Four beams tie the two rails of a gripper frame together. The rails' inner faces are 520 mm apart, and both rails are 60 mm high; the beam should be flush with them.

One M8 screw comes through each rail on the beam's own axis and reaches up to 22.5 mm into its end. The middle two beams also carry the frame: a plate lies on them and is held by M8 slot nuts, 95 mm to each side of the beam's middle. On the other beams, a sensor, a manifold and an ejector are to be fixed wherever they fit.

A rail loads each end of a middle beam with up to 2,200 N, downward, 30 mm outside the joint. The beam rides at the end of a robot arm, so keep it light. 1,200 a year.

Things must be fixed anywhere along the beam, so it needs slots rather than holes. A 60 mm square slotted profile in 6063-T6 gives one on each side and is flush with the rails.

Bending is slight. From the plate's screw to the rail's middle is 195 mm, so 2,200 N gives 429,000 / 13,700 = 31 MPa.

The end joint matters more. The bore in the profile's core is tapped M8, 28 mm deep, so one screw on the axis pulls the square-sawn end against the rail. Tightened with 20 N m it clamps with about 12 kN, and at a friction of 0.15 the joint holds 1.8 kN. The 2.2 kN of the hardest swing may shift it slightly, until the screw bears; this is to be tested. A flange or a weld would add parts or soften the T6 aluminium.

Sawing to 520 mm and tapping both ends is all the work. One piece serves in all four places, since nothing on it is tied to a position.

CAD program (CadQuery, mm):

```python
"""Cross beam."""

import cadquery as cq

PROFILE, PROFILE_WALL, PROFILE_CORE = 60, 2.5, 18
SLOT, SLOT_LIP, SLOT_ROOM, SLOT_DEEP = 8, 4.5, 16, 12.2  # for slot nuts of size 8
FRAME_W = 640
BEAM_L = FRAME_W - 2 * PROFILE
CORE = {8: 6.8}


def quarters(points):
    """The points, and their copies a quarter, a half and three quarters of a turn on."""
    return [[(x * c - y * s, x * s + y * c) for x, y in points] for c, s in ((1, 0), (0, 1), (-1, 0), (0, -1))]


def profile_outlines():
    """The outside with its four slots, and the four chambers."""
    h, w = PROFILE / 2, PROFILE_WALL
    slot = [(h, 1.5 - h), (h, -SLOT / 2), (h - SLOT_LIP, -SLOT / 2), (h - SLOT_LIP, -SLOT_ROOM / 2), (h - SLOT_DEEP, -SLOT_ROOM / 2)]
    side = slot + [(x, -y) for x, y in reversed(slot)]
    room = [(PROFILE_CORE / 2, 1.5), (h - SLOT_DEEP - w, 1.5), (h - SLOT_DEEP - w, SLOT_ROOM / 2 + w), (h - w, SLOT_ROOM / 2 + w), (h - w, h - w - 1)]
    chamber = [(PROFILE_CORE / 2, 4), *room, *[(y, x) for x, y in reversed(room)], (4, PROFILE_CORE / 2)]
    return [point for part in quarters(side) for point in part], quarters(chamber)


def profile_section():
    outside, chambers = profile_outlines()
    section = cq.Workplane("XZ").workplane(offset=-BEAM_L / 2).polyline(outside).close()
    for chamber in chambers:
        section = section.polyline(chamber).close()
    return section.moveTo(0, 0).circle(CORE[8] / 2)


def make_cross_beam():
    beam = profile_section().extrude(BEAM_L)
    # end screws
    for end in (">Y", "<Y"):
        beam = beam.faces(end).workplane(origin=(0, 0, 0)).hole(8, 28)
    return beam


result = make_cross_beam()
```
